At each corner of a spraying drone, a beam ends in a folding hinge. The beam's flat top needs a cover there that also carries an antenna up to 92 mm tall, weighing 28 g. Positions are inboard from the hinge face, along the arm's axis. M4 threads for fastening lie in the beam at 60 and 90 mm. The antenna cable comes up through a 12 mm hole at 40 mm. Four screw heads, 10.5 mm across and 3.3 mm high, must be cleared at 37 and 66 mm, 31 mm either side of the axis. The antenna has a foot 24 mm across and an M8 stud 13 mm long, held by a nut from below. Nothing may cross the hinge face, because the arm swings there. It meets rotor wash, sun and a pressure washer. 16,000 are made yearly.

A light shell with a stud through its roof is a simple moulding, and 16,000 a year pay for the tool. PC-ABS is tough enough for knocks during folding. It must be a black, UV-stabilised grade, since plain PC-ABS turns brittle in the sun.

The shell is 88 mm wide and runs from 8 to 110 mm inboard, so it clears the swinging arm and covers all four screw heads with about 5 mm to spare at the sides. It tapers toward its inboard end, where only the last fastening screw is left to cover.

Walls are 2 mm; the roof is 3 mm, since the antenna's nut clamps on it. The antenna stands at 30 mm. With a height of 32 mm, its stud ends 19 mm above the beam, which leaves the cable room to turn toward its hole.

The two M4 screws sit at the bottom of deep wells on 2.5 mm floors, so short screws do and the pillars carry their pull. Sides slope 8 degrees, and the top edge is rounded to 6 mm. This leaves the roof flat only from 17.7 mm inboard, which sets the antenna's place. With its hole at 24 mm, its foot would reach to 12 mm and overhang the rounding by 5.7 mm. At 30 mm the foot starts at 18 mm, so the whole of it lies flat, and the cable can still turn toward its hole.

The part in CadQuery (millimetres):

```python
"""Hinge cover. Lies on a beam's end and carries an antenna."""

import math
import cadquery as cq

COVER_SCREWS = [-90, -60]  # on the arm's axis, from the hinge face
COVER_H = 32
COVER_TOP = 3
ANTENNA_X = -30  # keeps the antenna's foot, 24 across, off the roof's rounding


def tan(angle):
    return math.tan(math.radians(angle))


def cones(d, z0, z1, at, draft):
    """Round bosses of diameter d at z0 that widen toward z1, above it."""
    high = z1 - z0
    cone = cq.Solid.makeCone(d / 2, d / 2 + high * tan(draft), high, cq.Vector(0, 0, z0))
    return cq.Workplane("XY").pushPoints(at).eachpoint(lambda loc: cone.moved(loc))


def screw_wells(at, floor, top, d=11):
    """The hollows of the pillars through which a cover is screwed down."""
    return cones(d, floor + 2.5, top, at, 1.5)


def pillars(at, floor, top, d=15):
    """Pillars for screw wells standing in a cover's room."""
    return cones(d, floor, top, at, 1.5)


wells = [(x, 0) for x in COVER_SCREWS]

plan = cq.Wire.makePolygon(
    [
        cq.Vector(x, y, 0)
        for x, y in [(-110, -10), (-76, -44), (-8, -44), (-8, 44), (-76, 44), (-110, 10)]
    ],
    close=True,
)
plan = plan.fillet2D(20, [v for v in plan.Vertices() if v.Center().x > -100])
plan = plan.fillet2D(14, [v for v in plan.Vertices() if v.Center().x < -109.9])

room = (
    cq.Workplane("XY")
    .add(plan)
    .toPending()
    .offset2D(-2)
    .extrude(COVER_H - COVER_TOP, taper=8)
    .faces(">Z")
    .edges()
    .fillet(4)
    .cut(pillars(wells, 0, COVER_H, 14))
)

cover = (
    cq.Workplane("XY")
    .add(plan)
    .toPending()
    .extrude(COVER_H, taper=8)
    .faces(">Z")
    .edges()
    .fillet(6)
    .cut(room)
    .cut(screw_wells(wells, 0, COVER_H, 10))
)
cover = cover.pushPoints(wells).circle(4.5 / 2).cutThruAll()
cover = cover.pushPoints([(ANTENNA_X, 0)]).circle(8.2 / 2).cutThruAll()

result = cover
```
